When a pool pump sucks too hard, a relief valve in the cleaner's turbine housing must let extra water in through the roof; its moving part is wanted here, 30,000 a year. From the axis of a fixed 4 mm hinge pin, the port begins 2.5 mm away and is 19 mm long and 26 mm wide, in a duct 32 mm wide whose roof lies 6.3 mm above the axis and drops to 6.0 mm behind the port as a seat; both heights are at mid-width, and roof and seat slope down 1° from there to each wall. A spring with a coil 8 mm across takes 14.5 mm of the pin at one end and presses from below with a 1 mm leg whose top lies 4 mm above the axis; the part stays shut to 6 kPa and swings down 45° by 11 kPa.

At 11 kPa the 19 x 26 mm port puts 5.4 N on the flap, 12 mm from the hinge, or 65 N mm. A plate 2 mm thick in the middle and about 1.5 mm at its drafted sides bends with some 4 MPa, so strength is no issue. What matters is that it never sticks. Acetal swells by less than 0.5% in water, under 0.2 mm over the flap's width, which the play at its sides takes up, and it turns on a wet steel pin without grease.

The plate lies between 4 and 6 mm above the axis, so it rests on the spring's leg and meets the seat flat. It reaches 25 mm from the hinge, 3.5 mm past the port, and is 31.4 mm wide. That laps the port by 2.7 mm on each side and leaves 0.3 mm to the duct's walls.

The 12 mm knuckle has a 4.25 mm bore and is cut away over 14.5 mm to house the coil. The mould draws along the hinge and parts at half the width, where two core pins meet.

The model, in FreeCAD:

```python
"""Flap. The hinge's axis is z, with the origin at half the width; x runs toward the tip, y up, and the spring sits at the +z end."""

import FreeCAD as App
import Part
from FreeCAD import Vector
from math import radians, sqrt, tan

DRAFT = 0.6  # the bore
HOUSING_W = 32
DUCT_DRAFT = 1
PIN_D = 4
FLAP_L = 24
FLAP_T = 2
FLAP_PLAY = 0.3
WIRE_D = 1
COIL_R = 3.5
SPRING_ROOM = 14.5
FLAP_FACE = COIL_R + WIRE_D / 2  # from the hinge to the flap's lower face
KNUCKLE_R, FLAP_W = FLAP_FACE + FLAP_T, HOUSING_W - 2 * FLAP_PLAY
ROOT_R = 1  # the fillet between knuckle and flap


def slope(degrees_):
    return tan(radians(degrees_))


def waisted(d, length):
    """A bore along z that two core pins form, narrowest where they meet."""
    mouth = d / 2 + length / 2 * slope(DRAFT)
    points = [(0, -length / 2), (mouth, -length / 2), (d / 2, 0), (mouth, length / 2), (0, length / 2)]
    outline = Part.makePolygon([Vector(r, 0, z) for r, z in points + points[:1]])
    return Part.Face(outline).revolve(Vector(0, 0, 0), Vector(0, 0, 1), 360)


def flap_section(z):
    """The flap's outline at height z, drawn in by the draft on either side of z = 0."""
    inset = abs(z) * slope(DUCT_DRAFT)
    knuckle_r = KNUCKLE_R - inset
    low, high = FLAP_FACE + inset, KNUCKLE_R - inset

    # the root fillet touches the knuckle and the flap's lower face
    root_y = FLAP_FACE - ROOT_R
    root_x = sqrt((KNUCKLE_R + ROOT_R) ** 2 - root_y ** 2)
    root = Vector(root_x, root_y, z)
    toward_root = Vector(root_x, root_y, 0).normalize()
    halfway = (Vector(0, 1, 0) - toward_root).normalize()
    on_knuckle = Vector(0, 0, z) + toward_root * knuckle_r
    on_face = Vector(root_x, low, z)

    tip_low = Vector(FLAP_L, low, z)
    tip = Vector(FLAP_L + FLAP_T / 2 - inset, FLAP_FACE + FLAP_T / 2, z)
    tip_high = Vector(FLAP_L, high, z)
    top = Vector(0, high, z)
    return Part.Wire([
        Part.LineSegment(on_face, tip_low).toShape(),
        Part.Arc(tip_low, tip, tip_high).toShape(),
        Part.LineSegment(tip_high, top).toShape(),
        Part.Arc(top, Vector(-knuckle_r, 0, z), on_knuckle).toShape(),
        Part.Arc(on_knuckle, root + halfway * (ROOT_R + inset), on_face).toShape(),
    ])


def room_section(z):
    """The outline of the spring's room at height z, widening toward the flap's end."""
    grow = (z - (FLAP_W / 2 - SPRING_ROOM)) * slope(DUCT_DRAFT)
    face = FLAP_FACE + z * slope(DUCT_DRAFT)
    points = [
        (-8 - grow, -8 - grow),
        (12 + grow, -8 - grow),
        (12 + grow, face),
        (grow, face),
        (grow, 8 + grow),
        (-8 - grow, 8 + grow),
    ]
    return Part.makePolygon([Vector(x, y, z) for x, y in points + points[:1]])


flap = Part.makeLoft([flap_section(z) for z in (-FLAP_W / 2, 0, FLAP_W / 2)], True, True)
flap = flap.cut(waisted(PIN_D + 0.25, FLAP_W))
# room for the spring at one end
room = Part.makeLoft([room_section(z) for z in (FLAP_W / 2 - SPRING_ROOM, FLAP_W / 2)], True, True)
flap = flap.cut(room).removeSplitter()

result = flap
Part.show(result)
```
